In a warm, humid culture chamber, an upright panel must part the working space from the air duct behind it; it goes in from the front, after the walls, roof and ceiling are cemented. The side walls are 618 mm apart; measured up from the chamber floor, the ceiling is at 458 mm, return air arrives under a tray whose rear rim spans 26 to 62 mm just ahead of the panel, and four posts with M4 threads stand behind at 112 and 367 mm, 277 mm either side of the middle. It carries a mains socket centred at 180 mm (86 mm square face, 48 x 60 mm box behind, M4 threads 60.3 mm apart on a level line) and a cemented shelf at 258 mm, which brings 40 N at 188 mm from the panel; 150 a year.

A flat 6 mm acrylic sheet, routed, does this without any bend. It is 617 mm wide and stops 0.5 mm short of the ceiling, so it slips in between finished walls with 0.5 mm at each side.

Its foot is 42 mm above the floor. That leaves the return air a way in, while the tray's rim still hides the gap.

The shelf's moment is 40 x 188 = 7.5 N m. Over the 255 mm between upper and lower screws, this is 30 N, shared by two screws. The top of the socket's cut-out lies 99 mm above the lower screws, so at most 30 x 99 = 2970 N mm bends the panel there. Beside the cut-out, 567 mm of width remains, and the stress averages 2970 / (567 x 6² / 6) = 0.9 MPa.

The cut-out is 50 x 62 mm, 1 mm clear of the box all round, with 3.2 mm corners for the cutter. The socket's face covers it. Six 4.5 mm holes take the M4 screws.

The part in build123d (millimetres):

```python
"""Duct panel. Heights, along y, count from the bench, 18 mm below the chamber floor."""

from build123d import *

THIN = 6
HALF = 315
INNER = HALF - THIN
CUTTER_R = 3.2  # inside corners
CLEAR = {3: 3.4, 4: 4.5}
DUCT_FOOT = 60
CEILING_Z = 476
DUCT_SCREWS = [(x, z) for x in (-277, 277) for z in (385, 130)]
SOCKET_Z, SOCKET_BOX, SOCKET_SCREWS = 198, (48, 60), [(-30.15, 0), (30.15, 0)]  # 86-type plate, screws at 60.3
CUT = Mode.SUBTRACT


def about(middle, size):
    return middle - size / 2, middle + size / 2


def mid(span):
    return sum(span) / 2


def moved(points, by):
    return [(x + by[0], y + by[1]) for x, y in points]


def rect(u, v, r=0, mode=Mode.ADD):
    with Locations((mid(u), mid(v))):
        RectangleRounded(u[1] - u[0], v[1] - v[0], r, mode=mode) if r else Rectangle(u[1] - u[0], v[1] - v[0], mode=mode)


def slab(u, v, w, r=0, mode=Mode.ADD):
    with BuildSketch(Plane.XY.offset(w[0]), mode=Mode.PRIVATE) as s:
        rect(u, v, r)
    extrude(s.sketch, w[1] - w[0], mode=mode)


def holes(d, points=((0, 0),)):
    with Locations(*points):
        Hole(d / 2)


with BuildPart() as p:
    slab((-INNER + 0.5, INNER - 0.5), (DUCT_FOOT, CEILING_Z - 0.5), (0, THIN))
    slab(about(0, SOCKET_BOX[0] + 2), about(SOCKET_Z, SOCKET_BOX[1] + 2), (0, THIN), CUTTER_R, CUT)
    holes(CLEAR[4], moved(SOCKET_SCREWS, (0, SOCKET_Z)))
    holes(CLEAR[4], DUCT_SCREWS)

result = p.part
```
